Under the front cover of a patrol robot's cabinet, a depth camera and two range sensors look forward through this panel, which also shields them from splashes. Measured forward from the body's flat front, sideways from the centre line and up from the floor: the camera's face (188 × 32 mm, round-ended) stands 50 mm forward at 465 mm. The sensors' noses, 16 × 38 mm, look out 115 mm to each side at 540 mm, each with two M3 threads 25 mm further out, 16 mm above and below. A ledge has its underside at 433.5 mm, with M4 nuts 120 mm to each side and 25 mm forward. The cover above ends at 595 mm in a sill whose opening, 316 mm wide and reaching 48 mm forward, must be closed from below; 100 panels a year.

I fold the panel as a shallow tray from 1.5 mm 5052 aluminium: a front, two sides and a floor, open toward the body and at the top. It is laser-cut and powder-coated.

It is 324 mm wide and its front stands 52 mm forward, so its upper edges lie 4 mm outside the sill's opening and are covered by it. The top ends 0.4 mm under the sill. The front's inner face lies 0.5 mm ahead of the camera.

The camera looks through a 184 × 28 mm slot, 2 mm smaller all round than its face, so the panel covers the rim. Two 17 × 39 mm windows take the sensors' noses, with 3.4 mm holes beside them for M3 screws.

The floor lies under the ledge and has two 5 mm holes. The screws go in from below, where they don't show. Relief cuts at the lower corners let the folds meet.

CAD program (OpenSCAD, mm):

```openscad
// Camera panel. x runs from the centre line and z up from the floor; forward is -y, and the body's flat front lies at y = -490.

$fn = 96;

SIDES = [-1, 1];
CLEAR_M3 = 3.4;  // ISO 273 medium
SKIN = 1.5;
SEAM = 0.4;  // gap where two folded edges meet
SKIRT_FRONT = -490;
CABINET_Z = 595;
PANEL_X = 162;
PANEL_FRONT = -542;
PANEL_Z = 432;
PANEL_SCREWS = [for (s = SIDES) [s * 120, -515]];
CAMERA_W = 184;
CAMERA_H = 28;
CAMERA_Z = 465;
RANGER_X = 115;
RANGER_Z = 540;
RANGER_W = 17;
RANGER_H = 39;
RANGER_HOLES = [for (s = SIDES) [25, s * 16]];

inner = PANEL_X - SKIN;
edge = SKIRT_FRONT - SEAM;
bend_end = PANEL_Z + 6;
bend = 2 * SKIN;  // outer radius of a fold
eps = 0.01;

// The section of a sheet folded around a rectangle, with an inner radius of SKIN.
module folded(corner, size) {
    difference() {
        offset(r = bend) offset(delta = -bend)
            translate(corner) square(size);
        offset(r = bend - SKIN) offset(delta = -bend)
            translate(corner) square(size);
    }
}

module rounded(width, height, radius) {
    offset(r = radius)
        square([width - 2 * radius, height - 2 * radius], center = true);
}

// Cuts a profile in x and z through the front skin.
module through_front() {
    translate([0, PANEL_FRONT + SKIN + eps, 0])
        rotate([90, 0, 0])
            linear_extrude(SKIN + 2 * eps) children();
}

// Windows and screw holes for two range sensors.
module ranger_windows() {
    for (s = SIDES) {
        translate([s * RANGER_X, RANGER_Z])
            rounded(RANGER_W, RANGER_H, 1);
        for (p = RANGER_HOLES)
            translate([s * (RANGER_X + p[0]), RANGER_Z + p[1]])
                circle(d = CLEAR_M3);
    }
}

module camera_slot() {
    hull()
        for (s = SIDES)
            translate([s * (CAMERA_W - CAMERA_H) / 2, CAMERA_Z])
                circle(d = CAMERA_H);
}

// Bottom flange and its bend up into the front.
module flange() {
    difference() {
        rotate([90, 0, 90])
            linear_extrude(2 * (inner - SEAM), center = true)
                intersection() {
                    folded([PANEL_FRONT, PANEL_Z], [100, 50]);
                    translate([PANEL_FRONT - 1, PANEL_Z - 1])
                        square([edge - PANEL_FRONT + 1, bend_end + eps - PANEL_Z + 1]);
                }

        // Corner reliefs at both ends of the bend
        for (s = SIDES)
            translate([s * (inner + 2) - 5, PANEL_FRONT - 2, PANEL_Z - 12])
                cube([10, 8, 24]);
    }
}

// Front and sides above the bend.
module front_and_sides() {
    translate([0, 0, bend_end])
        linear_extrude(CABINET_Z - SEAM - bend_end)
            intersection() {
                folded([-PANEL_X, PANEL_FRONT], [2 * PANEL_X, 100]);
                translate([-PANEL_X - 1, PANEL_FRONT - 1])
                    square([2 * PANEL_X + 2, edge - PANEL_FRONT + 1]);
            }

    for (s = SIDES)
        translate([s > 0 ? inner : -PANEL_X, PANEL_FRONT + 6, PANEL_Z])
            cube([SKIN, edge - PANEL_FRONT - 6, bend_end - PANEL_Z + eps]);
}

difference() {
    union() {
        flange();
        front_and_sides();
    }
    through_front() camera_slot();
    through_front() ranger_windows();
    for (p = PANEL_SCREWS)
        translate([p[0], p[1], PANEL_Z - eps])
            cylinder(d = 5, h = SKIN + 2 * eps);
}
```
